- One of two supports that carry a delivery robot's tower above its base, leaving open slits in front and behind.
- Datum: x outwards from the robot's centreline, y aft from the wheel axle, z up from the base deck.
- Deck below at z 0, tower floor above at z 113. M6 screws enter from below and above at x 150, y −90 and 15; no spanner reaches between.
- Heads of M5 screws, 9.5 mm across, hang under the tower floor at x 173, y −97 and −43.
- Cover walls bear at y −122 and 47. M3 screws at x 176: front z 73, rear z 56.5.
- A cover stay bears at x 195.9, with M3 screws at y −8, z 36.5 and 76.5.
- Load: 210 N of tower and goods, 500 N when the laden robot is pushed sideways to tipping.
- The same part should serve both sides. 6,000 a year.

Every neighbour is a flat face, so one folded plate can meet them all: 3 mm S235, laser-cut, bent four times and powder coated. Top and bottom flanges are 55 mm deep to reach the M6 screws. The end flanges are 28 mm deep for the covers.

If the screws alone carry the load, 500 N acts 44 mm from the upright plate. On a flange 151 mm wide that gives 500 × 44 / (151 × 3² / 6) = 97 MPa, against a yield of 235.

Clinch nuts in 8.7 mm holes replace the spanner. The M3 threads are cut straight into the plate.

To fit both sides, the part is symmetrical top to bottom. The front flange therefore has M3 holes at both heights, 16.5 mm above and below the middle, and the 12 mm clearances for screw heads go through both flanges. The short end flanges are bent first.

The model, in build123d:

```python
"""Neck. Modelled with z 0 at its mid-height, 56.5 above the deck; x and y are the robot's. Heights in the constants count from the floor, where the deck's top is at 163."""

import math
from build123d import *

SIDES = (-1, 1)
LEFT = (-1, 0, 0)
RIGHT = (1, 0, 0)
FORE = (0, -1, 0)
AFT = (0, 1, 0)
UP = (0, 0, 1)
CUT = Mode.SUBTRACT
WALL = 3
BAND_Z = 276
FRONT_SLIT, REAR_SLIT = (-125, 223, 250), (50, 201, 237)  # back wall, floor and roof at the mouth
EAR_Y = -8
DOORS = ("lower", "upper")
POST_X = 168
SWITCH_Y = {"lower": -97, "upper": -43}
PORT_X = 173
REAR_POST, REAR_POST_Y, REAR_PORTS = (18, 32), 150, 21
PORTS = [(PORT_X, SWITCH_Y[door]) for door in DOORS] + [(POST_X + REAR_POST[0] / 2, REAR_POST_Y + s * REAR_PORTS / 2) for s in SIDES]
DECK_Z = 160
DECK_T = 3
DECK_TOP = DECK_Z + DECK_T
NECK_X, NECK_T, NECK_FLANGE, NECK_SCREWS = 195.9, 3, 55, [(150, -90), (150, 15)]
NECK_Y = (FRONT_SLIT[0] + WALL, REAR_SLIT[0] - WALL)
NECK_MID = (sum(NECK_Y) / 2, (DECK_TOP + BAND_Z) / 2)
SLIT_SCREW_X = 176
STAY_SCREW_Z = (NECK_MID[1] - 20, NECK_MID[1] + 20)
SLIT_SCREW_Z = {-1: 236, 1: NECK_MID[1]}


def slope(degrees):
    return math.tan(math.radians(degrees))


def level(points, z):
    return [(x, y, z) for x, y in points]


def facing(at, way, x_dir=None):
    """A place whose z axis points that way."""
    return Plane(at, x_dir=x_dir or (AFT if way[0] else RIGHT), z_dir=way).location


def block(x0, x1, y0, y1, z0, z1, mode=Mode.ADD):
    with Locations(((x0 + x1) / 2, (y0 + y1) / 2, (z0 + z1) / 2)):
        Box(abs(x1 - x0), abs(y1 - y0), abs(z1 - z0), mode=mode)


def rods(points, way, d, length, mode=Mode.ADD, draft=0):
    """Round bars from these points; with draft they grow along the way."""
    with Locations(*[facing(p, way) for p in points]):
        if draft:
            Cone(d / 2, d / 2 + length * slope(draft), length, align=(None, None, Align.MIN), mode=mode)
        else:
            Cylinder(d / 2, length, align=(None, None, Align.MIN), mode=mode)


def holes(points, way, d, depth, draft=0):
    rods(points, way, d, depth, CUT, draft)


def folded(points, t):
    """The section of a strip bent along this middle line, with an inside radius of one thickness."""
    with BuildSketch() as section:
        with BuildLine():
            FilletPolyline(*points, radius=1.5 * t)
        trace(line_width=t)
    return section.sketch


def flange(edge, out, way, width, leg, t):
    """A square bend off a plate's edge (a point of its middle plane); leg is its outside length."""
    plane = Plane(edge, x_dir=out, z_dir=Vector(out).cross(Vector(way)))
    extrude(plane * folded([(-t, 0), (1.5 * t, 0), (1.5 * t, leg - t / 2)], t), amount=width / 2, both=True)


CLINCH_HOLE = 8.7  # for an M6 self-clinching nut

length, height, t = NECK_Y[1] - NECK_Y[0], BAND_Z - DECK_TOP, NECK_T
with BuildPart() as neck:
    block(NECK_X - t, NECK_X, NECK_Y[0] + 3 * t, NECK_Y[1] - 3 * t, 3 * t - height / 2, height / 2 - 3 * t)
    for s in SIDES:
        flange((NECK_X - t / 2, NECK_MID[0], s * (height / 2 - 2 * t)), (0, 0, s), LEFT, length - 6 * t, NECK_FLANGE, t)
        flange((NECK_X - t / 2, NECK_MID[0] + s * (length / 2 - 2 * t), 0), (0, s, 0), LEFT, height - 6 * t, 28, t)
    holes(level(NECK_SCREWS, -height), UP, CLINCH_HOLE, 2 * height)
    holes(level(PORTS[:2], -height), UP, 12, 2 * height)  # room for the heads of the M5 screws under the tower floor
    holes([(SLIT_SCREW_X, NECK_Y[0], s * (SLIT_SCREW_Z[-1] - NECK_MID[1])) for s in SIDES], AFT, 3, t)
    holes([(SLIT_SCREW_X, NECK_Y[1], 0)], FORE, 3, t)
    holes([(NECK_X, EAR_Y, z - NECK_MID[1]) for z in STAY_SCREW_Z], LEFT, 3, t)

result = neck.part
```
